Design the consumable source for a magnetron sputter gun, from which argon ions knock atoms to form a conducting film with two silicon atoms per titanium atom and under 1% impurities. Taking the cooled, foil-covered copper plate as datum, the part lies flat on it inside a coaxial round recess of 76.4 to 77.2 mm bore, and a clamp ring with an opening of 70.2 to 74.2 mm bears on its front 3.18 mm above the datum, within 0.1 mm. The ring needs flat material all round, even with the part pushed to one side. It works in vacuum and argon at 20 to 150 °C, passes about 100 W of heat to the plate, and must neither jam, arc at its rim nor shed particles; 300 are needed a year. First pieces may be for checking fit only.

The film copies its source, so pieces for use are titanium disilicide, hot-pressed from powder without binder. Fit-check pieces are ceramic SiC, which is also pressed, fired and diamond-ground; they must not be used for coating.

The shape is a plain solid disc, 76.2 mm across and 3.18 mm thick. At an assumed 11 millionths per kelvin, heating by 130 K adds 0.11 mm, so it stays free in a 76.4 mm recess even when ground 0.05 mm over size.

Both edges have a 0.2 mm break at 45 degrees against chips and arcs. That leaves a flat face of 75.8 mm. Pushed aside by 0.5 mm in the widest recess, the disc still gives the 74.2 mm ring 0.3 mm of flat land. A 0.5 mm break would leave none.

The back is ground flat within 0.02 mm, so that clamping hardly bends the brittle disc and heat reaches the plate. No holes or steps trap gas.

The part in FreeCAD (millimetres):

```python
"""Target disc. Solid unbonded target, sputter face up."""

import FreeCAD as App
import Part
from FreeCAD import Vector

TARGET_D = 76.2  # ground to +0.05/-0.1, so that it stays free in a 76.4 seat when hot
TARGET_T = 3.18
EDGE_BREAK = 0.2  # at 45 degrees on both edges, against chips and arcs

# the back, ground flat within 0.02, lies on the gun's cooled plate
disc = Part.makeCylinder(TARGET_D / 2, TARGET_T)
rims = [e for e in disc.Edges if isinstance(e.Curve, Part.Circle)]
disc = disc.makeChamfer(EDGE_BREAK, rims)

result = disc
Part.show(result)
```
